- The ring clamps a rubber diaphragm in a safety valve and ends the lift of the valve's disc.
- Datum: centre of the housing's ledge, z up. The ledge runs from 27.8 to 29 mm diameter, with a 29 mm bore above it.
- Diaphragm, unsqueezed: bead from 25.2 to 27 mm diameter, top at z = 0.4; inside it a 0.8 mm web, top at z = −0.7. Both need about 20% squeeze; the bead is 1.9 mm thick.
- The diaphragm's moving fold reaches 23.4 mm diameter and z = 2.9.
- Disc: rim from 13.7 to 16 mm diameter, top at z = −0.4. It must stop after 3.5 mm, with up to 50 N.
- A 13 mm spring passes through the middle.
- A cover screws down to z = 4.3 and turns as it does so. An adjuster, 14 to 18.8 mm across its lower face, must stop at the same height.
- Dry, up to 110 °C. 100,000 a year.

The cover turns as it is tightened and would drag the rubber round. A separate ring that stands still on the ledge takes that rubbing instead.

Standing on brass, the ring fixes the squeeze whatever the cover's torque. Its flat underside presses the bead by 0.4 mm. A nose 0.85 mm deep presses the web by 0.15 mm, and hooks inside the bead so that the rim cannot pull inward.

The roof is 1.2 mm thick with its underside at 3.1 mm, where the disc lands after 3.5 mm of lift. Its 13.8 mm hole passes the spring but catches the disc's rim. The top face, at 4.3 mm, also stops the adjuster. Below the roof the ring is open to 23.7 mm, which clears the fold.

It is injection moulded in PA6-GF30, stiff enough for 50 N, and parts at the face that stands on the ledge.

The part in CadQuery (millimetres):

```python
"""Clamp ring. Stands still on the housing's ledge while the cover turns on it; its nose hooks behind the diaphragm's rim."""

from math import radians, tan
import cadquery as cq

COVER_D = 30
FINE_PITCH = 1
DRAFT = tan(radians(0.6))  # of the mouldings
SOCKET_TOP = 46
ROOM_FLOOR = 7.5
SEAT_R = 1
POCKET_D = 27.8
LEDGE_Z = 26.5
RUBBER_D = 18.6
RUBBER_FLOOR, RUBBER_T, BITE = 2, 0.8, 0.3  # 55 Shore A; the seat presses BITE into the floor
FOLD_R = 1.6
RIM_W = 0.9
RIM_ROOM = 0.4
DISC_BORE = 13.4
DISC_H = 15.9
LIFT, RING_ROOF, RING_NOSE = 3.5, 1.2, 0.85  # the clamp ring's roof ends the lift, whatever the setting
SEAT_Z = ROOM_FLOOR + SEAT_R
RUBBER_Z = SOCKET_TOP + SEAT_Z - BITE
FOOT_D = RUBBER_D - 2 * RUBBER_T
DISC_Z = RUBBER_Z + RUBBER_FLOOR
RING_Z = SOCKET_TOP + LEDGE_Z
COVER_Z = DISC_Z + DISC_H + LIFT + RING_ROOF


def outline(*points):
    """A sketch through the points; a point's third number rounds its corner."""
    corners = [p[:2] for p in points]
    sketch = cq.Sketch().polygon(corners + corners[:1])
    for x, y, radius in (p for p in points if len(p) == 3):
        sketch.vertices(cq.selectors.NearestToPointSelector((x, y, 0))).fillet(radius).reset()
    return sketch


r, h = (COVER_D - FINE_PITCH) / 2 - 0.1, COVER_Z - RING_Z
hole, inner, nose = DISC_BORE / 2 + 0.2, FOOT_D / 2 + 2 * FOLD_R + 0.15, POCKET_D / 2 - RIM_ROOM - RIM_W - 0.05
profile = outline((inner, -RING_NOSE, 0.2), (nose, -RING_NOSE, 0.2), (nose, 0), (r, 0), (r - DRAFT * h, h, 0.4), (hole, h),
                  (hole, h - RING_ROOF), (inner - DRAFT * h, h - RING_ROOF, 1))
ring = cq.Workplane("XZ").placeSketch(profile).revolve(360, (0, 0, 0), (0, 1, 0))

result = ring
```
